Three long fingers of a pneumatic therapy glove each need a backing that holds a row of air-driven blocks and bends between them; that is 60,000 a year. Measured from the wrist end of the row, 3.2 mm pegs pass through it at 3.5 and 10.5 mm, then every 19 mm from 29.25 to 124.25 mm, then at 143 and 150 mm. The row ends at 153.5 mm. The blocks push apart with up to 18 N, which the backing must hold without growing longer, while it folds by up to 45 degrees at 57.75, 76.75, 95.75, 114.75 and 133.75 mm. A fingertip pocket, 24 mm wide with a round nose at 158.5 mm, is sewn to its edge. Neighbouring rows lie only 18 mm apart at the wrist end, and open to 25 mm by the 50 mm mark. It is worn on damp skin.

This piece is tie and hinge at once, so it is one uncut strip with no seam across a fold. I choose 2 mm neoprene between cloth facings, cut on a steel-rule die with the facing's warp along the finger, the direction that must not stretch.

It runs from 1.5 mm behind the first block to the pocket's nose, 160 mm in all. Up to 39 mm it is 17 mm wide, which clears a neighbour 18 mm away. It then flares to 24 mm by the 50 mm mark to meet the pocket's edge. The tip's corners are rounded to 11.5 mm to follow the nose.

Ten 3.2 mm holes take the pegs. The weakest section is at a hole in the narrow part: 17 - 3.2 = 13.8 mm carries 18 N, or 1.3 N per mm of width.

The part in build123d (millimetres):

```python
"""Finger back."""

from build123d import *

BELLOWS_L = 11.5
MOUNT_L = 7.5
END_L = 14
END_R, EDGE_R = 1.5, 0.5
LIFT = 11.5  # the chain's axis above the cloth
PITCH = BELLOWS_L + MOUNT_L
RIVET_D = 3.2
RIVET_PITCH = 7
END_RIVETS = (-RIVET_PITCH / 2, RIVET_PITCH / 2)  # from the middle of a tip cap or root mount
WINDOW_D = 9
CLOTH = 2
FINGER_W, ROOT_W, TIP_PROUD, ROOT_PROUD, FLARE_L = 24, 17, 5, 1.5, 11
TIP_L = BELLOWS_L / 2 + END_L + TIP_PROUD


def facet(x, y, z, lean=0, tilt=0, roll=0):
    """A plane on the hand, from the middle of the wrist's back: its y runs toward the fingers and its z outward."""
    return Plane(Pos(x, y, z) * Rot(Y=lean) * Rot(X=-tilt) * Rot(Z=roll) * Rot(X=90))


class Digit:
    """A chain's stations along its back, a strip of cloth that lies on the plane base. bends: the name and range of each bellows that bends, up to the tip."""

    def __init__(self, name, base, sections, bends):
        self.name, self.base, self.plane, self.bends = name, base, base.offset(CLOTH), bends
        self.bellows = [END_L + BELLOWS_L / 2 + k * PITCH for k in range(sections)]
        self.blocks = [END_L / 2, *(s + PITCH / 2 for s in self.bellows[:-1]), self.bellows[-1] + (BELLOWS_L + END_L) / 2]
        self.folds = self.bellows[-len(bends):]
        self.tip = self.folds[-1] + TIP_L
        self.rivets = [*(self.blocks[0] + s for s in END_RIVETS), *self.blocks[1:-1], *(self.blocks[-1] + s for s in END_RIVETS)]

    def at(self, along, across=0, up=0):
        return self.plane.location * Pos(across, along, up)

    def chain(self, along):
        """The place of a piece whose z is the chain's axis and whose +y is toward the cloth."""
        return self.at(along, up=LIFT) * Rot(X=-90)

    def point(self, along, across=0):
        """A point of a finger's cloth, as drawn on the back of the hand."""
        p = self.at(along, across).position
        return p.X, p.Z

    def link_at(self, along):
        """The body that the cloth goes with there."""
        passed = sum(along > fold for fold in self.folds)
        return f"{self.name} link {passed}" if passed else "hand"


FINGER_BENDS = (("knuckle a", 35), ("knuckle b", 35), ("middle a", 40), ("middle b", 45), ("end", 45))
MIDDLE = Digit("middle", facet(0.5, 0, 35, lean=2.5), 7, FINGER_BENDS)
BLUE_FROM = 39  # where the blue cloth begins along a chain


def outline(*corners):
    """A face through corners (x, y) or (x, y, radius)."""
    face = Face(Wire.make_polygon([c[:2] for c in corners]))
    for x, y, radius in (c for c in corners if len(c) > 2 and c[2]):
        face = face.fillet_2d(radius, [face.vertices().sort_by_distance((x, y, 0))[0]])
    return face if face.normal_at().Z > 0 else -face


def punched(blank, pegs=(), plates=()):
    """A pattern with holes for the mounts' pegs, and windows in which their plates lie sunk."""
    with BuildSketch() as pattern:
        add(blank)
        for d, points in ((RIVET_D, pegs), (WINDOW_D, plates)):
            for point in points:
                with Locations(point):
                    Circle(d / 2, mode=Mode.SUBTRACT)
    return pattern.sketch


def flat_back(digit):
    """One uncut strip from under the root mount to the fingertip: it is every hinge of the digit, and bears the bellows' thrust."""
    right = [(ROOT_W / 2, -ROOT_PROUD, END_R), (ROOT_W / 2, BLUE_FROM), (FINGER_W / 2, BLUE_FROM + FLARE_L), (FINGER_W / 2, digit.tip, FINGER_W / 2 - EDGE_R)]
    with BuildSketch() as pattern:
        add(outline(*right, *((-x, *rest) for x, *rest in right[::-1])))
    return punched(pattern.sketch, [(0, s) for s in digit.rivets])


pattern = flat_back(MIDDLE)
thickness = CLOTH

with BuildPart() as cloth:
    extrude(pattern, amount=thickness, dir=(0, 0, -1))

result = cloth.part
```
